The robot's suction plate hangs on a ball spline. Its rear end should be tied straight to the spline's nut, so that it doesn't flap. Design the tie.

Datum: spline axis x = y = 0, heights down from the tool flange. The nut's flange, 60 across, has its underside at 85 and four M4 clearance holes on a 50 circle at 45°. Its 30 mm body passes down through your piece. Below lies a 58 square spacer. The rear block's top is 16 × 66, centred at (−77, 27), with M4 threads at (−77, 6) and (−77, 48). Block and spacer are cut to the height you leave them.

Keep clear of a post that fills x −78 to −42 beyond y −34, of a lead passing at (19, 50), and of hoses at (36, 49) and (30, 63).

Half of 13 kg at 2 g puts 130 N on the block. 400 a year.

The nut's flange can lie on the tie and the block under it, so it is a flat plate: 8 mm 6061-T6, laser-cut, with its six 4.5 holes drilled in a jig.

The outline is what remains between the neighbours. It covers the nut's flange on one side and the block on the other. The edge beside the post slants to leave it about 7 mm, and the opposite edge slants from (32, 31) to (−50, 60), where a square corner would run into the lead at (19, 50).

The block's 130 N acts 48 mm from the spacer's edge. Across the 84 mm wide section there, that is 6,240 / 892 = 7 MPa, so strength isn't in question, and the sag is about 0.02 mm.

The centre hole is 30.5, an easy fit round the nut. The plate is tumbled.

The model, in FreeCAD:

```python
"""Crosspiece. z = 0 is its underside, 93 below the tool flange, and z points up to the flange."""

import math
import FreeCAD as App
import Part
from FreeCAD import Vector

CLEAR = {3: 3.4, 4: 4.5, 5: 5.5, 6: 6.6, 8: 9}


def polar(r, angle):
    return r * math.cos(math.radians(angle)), r * math.sin(math.radians(angle))


def ring(pcd, count, start=0):
    return [polar(pcd / 2, start + 360 * k / count) for k in range(count)]


def rounded(points, corner, thickness):
    corners = [Vector(x, y, 0) for x, y in points]
    outline = Part.Face(Part.makePolygon(corners + corners[:1]))
    body = outline.extrude(Vector(0, 0, thickness))
    upright = [e for e in body.Edges if e.BoundBox.ZLength > thickness / 2]
    return body.makeFillet(corner, upright)


def holes(thickness, d, spots=((0, 0),)):
    return [Part.makeCylinder(d / 2, thickness, Vector(x, y, 0)) for x, y in spots]


BUSH_D = 30
BUSH_PCD = 50
CROSS_T = 8
END_BLOCK_X = -77

CROSS_SCREWS, BUSH_SCREWS = [(END_BLOCK_X, 6), (END_BLOCK_X, 48)], ring(BUSH_PCD, 4, 45)
CROSSPIECE = rounded([(-85, -6), (-32, -31), (32, -31), (32, 31), (-50, 60), (-85, 60)], 4, CROSS_T)
CROSSPIECE_HOLES = holes(CROSS_T, BUSH_D + 0.5) + holes(CROSS_T, CLEAR[4], CROSS_SCREWS + BUSH_SCREWS)

result = CROSSPIECE.cut(CROSSPIECE_HOLES)
Part.show(result)
```
